Ring-shaped piston for a spring-applied, oil-released brake in a hydraulic motor. Datum: the step in the housing where the 128 mm bore behind meets the 114 mm bore ahead.

- The 114 mm bore ends 12 mm ahead, where a 102 mm bore with the brake discs begins. The discs' face lies 12.5 mm ahead and reaches from 82 to 101 mm diameter.
- Ten springs on a 104 mm circle, 11 mm across, push from 12 mm behind: 250 N each when applied, 50 N/mm.
- A fixed cover face 13 mm behind limits the release stroke.
- Release oil, 20 to 30 bar, enters 2 mm behind the step.
- The motor's own oil, up to 3 bar, stands on both ends.
- A rotor of 80 mm diameter turns inside.
- The discs wear, and the piston must follow.
- 200 a year.

Release oil needs an area of its own, so the piston is stepped, with an O-ring on each diameter. The ring between the 128 and 114 mm bores has 2,661 mm². At 20 bar it lifts with 5.3 kN. Against it stand the springs, 3.0 kN at full stroke, and 0.8 kN from the motor's oil.

The large land is 127.88 mm and 8 mm long, the small one 113.88 mm and 14 mm long. The small land stops 2 mm short of its bore's end, so the piston can follow 2 mm of wear. A 100 mm nose reaches through to press the discs. The 84 mm bore clears the rotor by 2 mm.

It is turned from C45 hollow bar, which wastes little. Both sealing diameters and their grooves, 2.65 wide and 1.6 deep from the bore's wall for a 2 mm cord, come from one chucking: if they were out of line, the piston would bind in its stepped bore.

The model, in FreeCAD:

```python
"""Brake piston. Z points ahead, to the discs; the step in the housing, the brief's datum, is at Z -128."""

import FreeCAD as App
import Part
from FreeCAD import Vector

O_GROOVE_W = 2.65
O_GROOVE_DEPTH = 1.6
SLIP = 0.06
LEAD = 1  # lead-in chamfers
BRAKE_BORES = ((128, -128), (114, -116), (102, -95.5))  # the housing's bores, diameter and floor: for the large land, the small land, the discs
FRICTION_DISCS = 4
FRICTION_T = 2.5
STEEL_DISC_T = 2
BRAKE_FACE_U = BRAKE_BORES[2][1] - FRICTION_DISCS * FRICTION_T - (FRICTION_DISCS + 1) * STEEL_DISC_T
BRAKE_PISTON_U = (-140, -132, -118)
BRAKE_PISTON_BORE = 84
BRAKE_RING_U = (-136, -123)


def step(d, z0, z1):
    """A round step about Z."""
    return Part.makeCylinder(d / 2, z1 - z0, Vector(0, 0, z0))


def groove(d0, d1, z0, z1):
    return step(d1, z0, z1).cut(step(d0, z0, z1))


def o_ring_groove(d, z):
    return groove(d - 2 * O_GROOVE_DEPTH, d + 1, z - O_GROOVE_W / 2, z + O_GROOVE_W / 2)


def rims(part, *places):
    """The round edges about Z at each (diameter, height)."""
    return [e for e in part.Edges if isinstance(e.Curve, Part.Circle)
            and any(abs(2 * e.Curve.Radius - d) < 1e-3 and abs(e.Curve.Center.z - z) < 1e-3 for d, z in places)]


large, small, nose = BRAKE_BORES[0][0] - 2 * SLIP, BRAKE_BORES[1][0] - 2 * SLIP, BRAKE_BORES[2][0] - 2
piston = step(large, *BRAKE_PISTON_U[:2]).multiFuse([
    step(small, *BRAKE_PISTON_U[1:]),
    step(nose, BRAKE_PISTON_U[2], BRAKE_FACE_U),
])
piston = piston.cut(step(BRAKE_PISTON_BORE, BRAKE_PISTON_U[0], BRAKE_FACE_U))
for (d, _), z in zip(BRAKE_BORES, BRAKE_RING_U):
    piston = piston.cut(o_ring_groove(d, z))
piston = piston.removeSplitter()
piston = piston.makeChamfer(LEAD / 2, rims(piston, (large, BRAKE_PISTON_U[1]), (small, BRAKE_PISTON_U[2])))

result = piston
Part.show(result)
```
